This plate is the upper slide of a wafer aligner and carries its spindle unit ±7 mm along x. Positions are (x, y) in mm from the spindle axis.

Underneath are four guide blocks at (±16, ±20), each with four M3 threads, 3 deep, on 10 × 15. Their rails run along x at y ±20, 9 wide, and their tops pass 3.5 below the plate.

On top stand four 12 mm pillars with M4 threads at (±35, ±25). Small fittings need M3 threads at (±4, 27), (-40, -35.5), (-32, -35.5) and (-24.5, 2). The drive's arm also lies on top, with M4 screws at (-22.5, -35.5) and (20.5, -35.5) and 3 mm dowels at (-14, -35.5) and (12, -35.5). At a stall it pushes with 780 N along x, on the line y = -64.

Round rubber stops, 14 across, stand at (±50, 0) and must end the travel. We build 300 a year.

Everything bolts to two parallel faces, so this is a flat plate milled from 6061, 88 × 72 × 10 mm, anodised.

The stops fix its outline. The pillars need the plate to reach past x = 41, but the stops must meet it at x = ±36 for 7 mm of travel. So each end has a notch 16 mm wide and 8 mm deep, and the stop enters it.

The guide screws sit in counterbores 4.5 mm deep. That leaves a 5.5 mm floor, and an 8 mm screw goes 2.5 mm into the block's 3 mm thread. The pillar screws come from below, partly over the rails. A 4 mm head would hit a rail 3.5 mm away, so they are sunk 4.2 mm. Each pillar stands in a seat 1 mm deep.

The arm's dowels take the stall without help from friction: 780 × 28.5/26 = 855 N across, and 780 N along, so 1,160 N on the worse one. Pressed 4 mm deep, it bears on the plate with 1,160/(3 × 4) = 97 MPa on average.

The part in FreeCAD (millimetres):

```python
"""X carriage."""

import FreeCAD as App
import Part
from FreeCAD import Vector

CUTTER_R, LEAD_IN, SEAT_PLAY = 3, 0.3, 0.05
PLATE_T = 10
X_GUIDE_HOLES = (10, 15)  # pitch along and across
X_RAIL_V, X_BLOCK_U = 20, 16
X_PLATE_U, X_PLATE_V, X_STOP_U = 44, (-40, 32), 36
STOP_NOTCH = 16
X_FLAG_U = -36
X_DRIVE_V = -64
X_NUT_U = -27
X_BRACKET_REACH = 33  # from the screw to the arm's far side
X_BRACKET_ARM = (-52, 0)  # its ends along the screw, from the nut's flange
ARM_W, ARM_SCREW, ARM_DOWEL = 9, 4.5, 13  # a screw and a dowel stand so far from each end; the dowels take the stall force and its moment
PILLAR_D, PILLAR_AT, PILLAR_SEAT = 12, (35, 25), 1
FORK_SCREW = (4, 27)
ANCHOR_SCREW = 7.5
UP, DOWN = Vector(0, 0, 1), Vector(0, 0, -1)
PITCH = {3: 0.5, 4: 0.7}
TAP_DRILL = {3: 2.5, 4: 3.3}
CLEARANCE = {3: 3.4, 4: 4.5}
COUNTERBORE = {3: 6, 4: 8}
DOWEL_D = 3
DOWEL_L = 8


def bores(d, at, way, depth):
    return [Part.makeCylinder(d / 2, depth, p, way) for p in at]


def tapped(m, at, way, depth, blind=False):
    holes = bores(m, at, way, depth)
    if blind:
        holes += bores(TAP_DRILL[m], at, way, depth + 2.5 * PITCH[m])
    return holes


def reamed(at, way, depth):
    """Blind holes for dowels, with the drilling that comes before the reamer."""
    return bores(DOWEL_D, at, way, depth) + bores(DOWEL_D - 0.2, at, way, depth + 0.7)


def passing(m, at, way, depth, sunk):
    return bores(CLEARANCE[m], at, way, depth) + bores(COUNTERBORE[m], at, way, sunk)


def grid(x, y, about=(0, 0)):
    return [Vector(about[0] + a * x / 2, about[1] + b * y / 2, 0) for a in (-1, 1) for b in (-1, 1)]


def level(points, z):
    return [Vector(p.x, p.y, z) for p in points]


def seat(at, d, depth, lead=LEAD_IN):
    """A bore with a lead-in chamfer."""
    return [Part.makeCylinder(d / 2, depth, at, DOWN),
            Part.makeCone(d / 2 + lead, d / 2, lead, at, DOWN)]


def upright_edges(shape):
    return [e for e in shape.Edges if e.BoundBox.ZLength > PLATE_T / 2]


X_NUT = App.Placement(Vector(X_NUT_U, X_DRIVE_V, 0), App.Rotation(UP, 90))
X_FLAG = App.Placement(Vector(X_FLAG_U, X_PLATE_V[0], 0), App.Rotation(UP, 180))

BLOCKS = [p for block in grid(2 * X_BLOCK_U, 2 * X_RAIL_V)
          for p in grid(*X_GUIDE_HOLES, about=(block.x, block.y))]
PILLARS = grid(2 * PILLAR_AT[0], 2 * PILLAR_AT[1])
FORK = [Vector(s * FORK_SCREW[0], FORK_SCREW[1], 0) for s in (-1, 1)]
FLAG = [X_FLAG.multVec(Vector(s * 4, -4.5, 0)) for s in (-1, 1)]
ANCHOR = [Vector(-32 + ANCHOR_SCREW, 2, 0)]

arm_x, (front, rear) = X_BRACKET_REACH - ARM_W / 2, X_BRACKET_ARM
BRACKET = [X_NUT.multVec(Vector(arm_x, y, 0)) for y in (front + ARM_SCREW, rear - ARM_SCREW)]
DOWELS = [X_NUT.multVec(Vector(arm_x, y, 0)) for y in (front + ARM_DOWEL, rear - ARM_DOWEL)]

plate = Part.makeBox(2 * X_PLATE_U, X_PLATE_V[1] - X_PLATE_V[0], PLATE_T, Vector(-X_PLATE_U, X_PLATE_V[0], 0))
for x in (-X_PLATE_U, X_STOP_U):
    plate = plate.cut(Part.makeBox(X_PLATE_U - X_STOP_U, STOP_NOTCH, PLATE_T, Vector(x, -STOP_NOTCH / 2, 0)))
plate = plate.makeFillet(CUTTER_R + 1.25, [e for e in upright_edges(plate) if abs(e.CenterOfMass.x) < X_PLATE_U - 1e-3])
plate = plate.makeFillet(2, [e for e in upright_edges(plate) if abs(abs(e.CenterOfMass.x) - X_PLATE_U) < 1e-3])

holes = []
for at in level(PILLARS, PLATE_T):
    holes += seat(at, PILLAR_D + SEAT_PLAY, PILLAR_SEAT)
holes += passing(3, level(BLOCKS, PLATE_T), DOWN, PLATE_T, 4.5)
holes += passing(4, PILLARS, UP, PLATE_T, 4.2)
holes += tapped(3, level(FORK + FLAG, PLATE_T), DOWN, 7, True)
holes += tapped(3, level(ANCHOR, PLATE_T), DOWN, 7, True)
holes += tapped(4, level(BRACKET, PLATE_T), DOWN, PLATE_T)
holes += reamed(level(DOWELS, PLATE_T), DOWN, DOWEL_L / 2)
for hole in holes:
    plate = plate.cut(hole)

result = plate.removeSplitter()
Part.show(result)
```
